Behind the rear skirt of our robot are a sealed lead-acid battery, fuses and power converters. Staff reach them through an opening that needs a lid. One is made a year.

The opening lies in a flat sheet wall. From the middle of its lower edge, it is 325 mm high, 238 wide at the bottom and 170 at the top, with 8 mm corner radii. Six M4 nuts are fixed behind the wall: at x ±125.3, y 16.25; x ±110, y 162.5; and x ±94.7, y 308.75.

The converters give off heat and the battery may give off a little gas, so air has to pass through. Children's fingers must not. The lid is screwed on from outside and carries no load beyond a knock.

A flat lid that laps over the wall is the simplest thing that closes a tapered opening. It needs no fold and no exact fit. I laser-cut it from 0.91 mm DC01 in the shape of the opening, about 16 mm larger all round, so the six screws land in the lap. Their holes are 4.5 mm for M4.

Warm air needs a way in and a way out. There are two fields of vents, one centred 35 mm above the opening's lower edge and one 35 mm below its top, so air enters low and leaves high. Each has nine slots of 40 x 4 mm, which makes about 2,800 mm² in all. A 4 mm slot is too narrow for a finger. The strips between the slots are 8 mm wide, which keeps the thin sheet from feeling weak there.

The corners have the same 8 mm radius as the opening.

Left square, the cut edges of laser-cut sheet are sharp. Children and staff touch the rim and the slots, so I break these edges by 0.2 mm on both faces. That leaves 0.51 mm of the thickness straight between them. The screw holes stay square, because the screw heads cover them.

The part in build123d (millimetres):

```python
"""Hatch."""

from build123d import *

SKIN_T = 0.91
CLEAR = {3: 3.4, 4: 4.5, 5: 5.5, 6: 6.6, 8: 9, 10: 10.5}
EDGE_BREAK = 0.2  # on the cut edges that a hand meets
SIDES = (1, -1)  # right, left, seen from outside
HATCH_H = 325
HATCH_W = (238, 170)
HATCH_LAP = 16
HATCH_VENT = (40, 4)


def holes(places, d, depth=8):
    with Locations(*places):
        Hole(d / 2, depth)


HATCH_VENT_FIELDS, HATCH_VENT_PITCH = [Pos(0, y) for y in (35, HATCH_H - 35)], (HATCH_VENT[0] + 8, 3 * HATCH_VENT[1])
HATCH_SCREWS = [Pos(s * (HATCH_W[0] + (HATCH_W[1] - HATCH_W[0]) * f + HATCH_LAP) / 2, HATCH_H * f) for s in SIDES for f in (0.05, 0.5, 0.95)]


def hatch_outline(grow):
    low, high = (w / 2 + grow for w in HATCH_W)
    with BuildSketch() as outline:
        Polygon((-low, -grow), (low, -grow), (high, HATCH_H + grow), (-high, HATCH_H + grow), align=None)
        fillet(outline.vertices(), 8)
    return outline.sketch


with BuildPart() as hatch:
    extrude(hatch_outline(HATCH_LAP), SKIN_T)
    with BuildSketch():  # vents for the battery and the converters
        with Locations(*HATCH_VENT_FIELDS):
            with GridLocations(*HATCH_VENT_PITCH, 3, 3):
                SlotOverall(*HATCH_VENT)
    extrude(amount=SKIN_T, mode=Mode.SUBTRACT)
    chamfer(hatch.faces().filter_by(Axis.Z).edges(), EDGE_BREAK)  # rim and slots, on both faces
    holes(HATCH_SCREWS, CLEAR[4])

result = hatch.part
```
